- Closes a wafer pod, blocks blue light and houses the latches.
- Datum: centre of the wafer-side face; z outward.
- Frame: 365 x 307 mm door, 20 mm corners, 23.5 mm deep, 1 mm gap; 5 mm index pin at (165, −110), to z 6.5.
- Seal foot: 4.4 mm wide, 4 mm deep, outer wall 4.5 mm inside the edge.
- Cams: axes (±129, 0), 10.2 mm bores, undersides z 7. Four arms run up and down, z 10.2 to 13.2, tips 28 mm wide; 4 mm guides 66 and 128 mm from the axes.
- Springs: 4 mm pivots at (±73, 0). Detent pins: 3 mm, radius 26.1 mm, at 10°, 90°, 190°, 270°.
- Cushion: 112 x 269 mm, centre y 2.5, 14 pegs at x ±51, pitch 40.
- Cover: from z 21.3; 12 hooks; No. 8-32 screws at ±(167, 22), ±(91, −22).
- Load: 200 N outward, held at four tips.
- Dried at 70 °C. 50,000 yearly.

The door must be stiff between its four latches, or the seal opens at mid span. I injection mould it in amber PC, as a tray open to the outside.

The floor is 3 mm. Round the edge it thickens to 6.5 mm, to leave 2.5 mm behind the 4 mm seal groove. Beams along top and bottom, 224 mm long and 14.6 mm above that ledge, stiffen the long edges between the latches.

A bay of 120 x 272 mm takes the cushion. Its sockets are round, so the pegs can bite into them.

Bosses for the cams and posts for arms and springs rise from the floor, all drawn one way. Ribbed seats brace the arm posts. The 1.9 mm rim has open notches for the arm tips and windows for the 12 cover hooks; slides form the hook windows. The groove has no parting line across it, so it can't leak at a flash. A blind pocket takes the index pin.

CAD program (CadQuery, mm):

```python
"""Door housing."""

from math import acos, degrees, radians, tan
import cadquery as cq

DRAFT, PIN_DRAFT = 0.7, 0.55
SLOPE = tan(radians(DRAFT))
PLATE = 3  # wall of the door
RIB = 2.4
PLAY = 0.2
DOOR_W = 365
DOOR_H = 307
DOOR_R = 20
FACE_Y = 165.5
BACK_Y = 142
DOOR_T = FACE_Y - BACK_Y
INDEX, INDEX_D, INDEX_L = (165, -110), 5, 8  # a pin of the frame lets the door in one way up only
KEY_X = 129
KEY_TURN = 90
COVER_T, RIM = 2.2, 1.9
COVER_Z = DOOR_T - COVER_T
GROOVE_IN = 4.5
GROOVE_W = 4
GROOVE_D = 4
LEDGE = GROOVE_D + 2.5
COVER_SCREW = (38, 22)
BEAM_U = 112
BEAM_V = 146
BAY_W, BAY_H, BAY_V = 120, 272, 2.5  # recess for the cushion
HOOK_W = 12
HOOK_Z = 10.5
HOOKS = [(0, DOOR_W, (-100, 0, 100)), (90, DOOR_H, (-85, 0, 85))]  # side, size across, places
CAM_Z = 7
PIVOT_D = 10
DETENT_X, DETENT_T, DETENT_Y, DETENT_LIFT = 28, 3, (-2.5, 20.5), 1  # spring fingers of the cam, from nib to root
ARM_Z = CAM_Z + PLATE + PLAY
TIP_W = 28
POST_D = 4
POST_V = (66, 128)
SPRING_POST = 56
FINGER_Z = 6.5
FINGER_X = (5, 46)
CUSHION_RAIL = 10
PEG_D = 4
PEG_L = 8
PEG_PITCH = 40
STUD = (4.17, 0.794, 9.85)
STUD_H, STUD_SEAT = 2.5, 1.5  # a stud's low head is sunk, and leaves this wall under it
RUN_OUT = 1.5  # pitches of thread past the screw; the hole runs on to the floor


def pos(x, y):
    return cq.Location((x, y, 0))


def turn(angle):
    return cq.Location((0, 0, 0), (0, 0, 1), angle)


HALVES = [turn(0), turn(180)]


def both(points):
    """A half outline and its mirror image, as one loop."""
    return [*points, *[(-x, y) for x, y in reversed(points)]]


def rib(origin, outline, t=RIB):
    """An upright rib along x with that outline; it thins by the draft towards the top."""
    low, high = min(y for _, y in outline), max(y for _, y in outline)
    section = both([(t / 2, low), (t / 2 - SLOPE * (high - low), high)])
    wedge = cq.Workplane("YZ", origin=origin).polyline(section).close().extrude(400, both=True)
    return cq.Workplane("XZ", origin=origin).polyline(outline).close().extrude(t, both=True).intersect(wedge)


def peg(z, d, length, draft=DRAFT, way=1):
    """A round boss or core, d across at height z, thinning on its way up (or down)."""
    base, axis = cq.Vector(0, 0, z), cq.Vector(0, 0, way)
    if draft:
        solid = cq.Solid.makeCone(d / 2, d / 2 - length * tan(radians(draft)), length, base, axis)
    else:
        solid = cq.Solid.makeCylinder(d / 2, length, base, axis)
    return cq.Workplane(obj=solid)


def rounded(w, h, r):
    return cq.Sketch().rect(w, h).vertices().fillet(r)


def pad(origin, w, h, r, length):
    """The same, as a rectangle with round corners."""
    return cq.Workplane("XY", origin=origin).placeSketch(rounded(w, h, r)).extrude(length, taper=DRAFT)


def placed(item, places):
    """Copies of the item at all the places."""
    return cq.Workplane("XY").newObject([item.val().moved(place) for place in places])


def edge_places(sides):
    """Places on the door's edge, x pointing outward."""
    return [half * turn(side) * pos(size / 2, along) for half in HALVES for side, size, places in sides for along in places]


def door_shape(rows):
    """A solid through the door's outline, grown by each row's first size at the height of its second."""
    outlines = [
        rounded(DOOR_W + 2 * grow, DOOR_H + 2 * grow, DOOR_R + grow).moved(cq.Location((0, 0, z)))
        for grow, z in rows
    ]
    return cq.Workplane("XY").placeSketch(*outlines).loft(ruled=True)


CAMS = [half * pos(KEY_X, 0) for half in HALVES]
ARMS = [cam * half for cam in CAMS for half in HALVES]
PEGS = [pos(s * (FINGER_X[1] + CUSHION_RAIL / 2), BAY_V + PEG_PITCH * k) for s in (1, -1) for k in range(-3, 4)]


def detent_places():
    """A pin on the door's floor stands just inside each end of a nib's travel, and lifts it as it passes."""
    nib, touch = cq.Vector(-DETENT_X, DETENT_Y[0], 0), DETENT_T
    r = nib.Length - touch + DETENT_LIFT
    lead = degrees(acos((nib.Length ** 2 + r ** 2 - touch ** 2) / (2 * nib.Length * r)))
    at = nib.normalized() * r
    return [arm * turn(angle) * pos(at.x, at.y) for arm in ARMS for angle in (lead, KEY_TURN - lead)]


def hook_window():
    depth = RIM + 1.6
    return (
        cq.Workplane("XY")
        .box(depth, HOOK_W + 2, 3.6)
        .edges("|X")
        .fillet(0.5)
        .translate((1 - depth / 2, 0, HOOK_Z - 1.7))
    )


def door_hollow():
    return door_shape([(-RIM - 0.3, LEDGE), (-RIM, DOOR_T)])


lip = GROOVE_IN + GROOVE_W + 2.5
part = (
    door_shape([(-0.4, 0), (0, DOOR_T)])
    .cut(door_hollow())
    .cut(door_shape([(-lip - 0.1, PLATE), (-lip, LEDGE)]))
    .union(pad((0, BAY_V, 1), BAY_W + 2 * PLATE, BAY_H + 2 * PLATE, 8, COVER_Z - 1))
    .cut(pad((0, BAY_V, 0), BAY_W, BAY_H, 5, COVER_Z - PLATE))
)

socket = FINGER_Z + RIB
part = part.union(placed(peg(socket, PEG_D + 4, COVER_Z - 1 - socket, -DRAFT), PEGS))
part = part.cut(placed(peg(socket, PEG_D, PEG_L + 0.5, 0), PEGS))

pivot = peg(PLATE, PIVOT_D, CAM_Z - PLATE).cut(peg(PLATE, PIVOT_D - 4.5, CAM_Z - PLATE, -DRAFT))
post = peg(PLATE, POST_D + 0.15, COVER_Z - PLATE, PIN_DRAFT)
seat = rib((0, 0, PLATE), both([(9, 0), (8, ARM_Z - PLATE - 0.1)]))  # carries the arm and braces its post
arm_posts = [arm * pos(0, v) for arm in ARMS for v in POST_V]
part = part.union(placed(pivot, CAMS))
part = part.union(placed(post, [cam * pos(-SPRING_POST, 0) for cam in CAMS]))
part = part.union(placed(seat, arm_posts)).union(placed(post, arm_posts))
part = part.union(placed(peg(PLATE, DETENT_T + 0.05, CAM_Z - PLATE - PLAY), detent_places()))

# two bosses beside each cam take the pull of its key from the cover
d, pitch, _ = STUD
top = DOOR_T - 0.3 - STUD_H - STUD_SEAT
height = top - PLATE
cover_seats = [arm * pos(*COVER_SCREW) for arm in ARMS]
part = part.union(placed(peg(top, 2 * d, height, -DRAFT, -1), cover_seats))
part = part.cut(placed(peg(top, d, 2 * d + RUN_OUT * pitch, 0, -1), cover_seats))
part = part.cut(placed(peg(top, d - pitch, height, PIN_DRAFT, -1), cover_seats))

part = part.union(placed(peg(1, INDEX_D + 8, INDEX_L + 1), [pos(*INDEX)]))
part = part.cut(placed(peg(0, INDEX_D + 3, INDEX_L - 0.5), [pos(*INDEX)]))

beam = rib((0, BEAM_V, LEDGE - 1), both([(BEAM_U, 0), (BEAM_U - 10, COVER_Z - LEDGE + 1 - PLAY)]), PLATE)
part = part.union(placed(beam, HALVES))  # from latch to latch: keeps the top and bottom edges on the seal

tip = TIP_W / 2 + PLAY
arm_window = (
    cq.Workplane("XZ", origin=(0, DOOR_H / 2, ARM_Z - 0.1))
    .polyline(both([(tip, 0), (tip + SLOPE * DOOR_T, DOOR_T)]))
    .close()
    .extrude(5, both=True)
)
part = part.cut(placed(arm_window, ARMS))

groove = door_shape([(-GROOVE_IN + 0.05, 0), (-GROOVE_IN, GROOVE_D)]).cut(
    door_shape([(-GROOVE_IN - GROOVE_W - 0.05, 0), (-GROOVE_IN - GROOVE_W, GROOVE_D)])
)
part = part.cut(groove)
part = part.cut(placed(hook_window(), edge_places(HOOKS)))

result = part
```
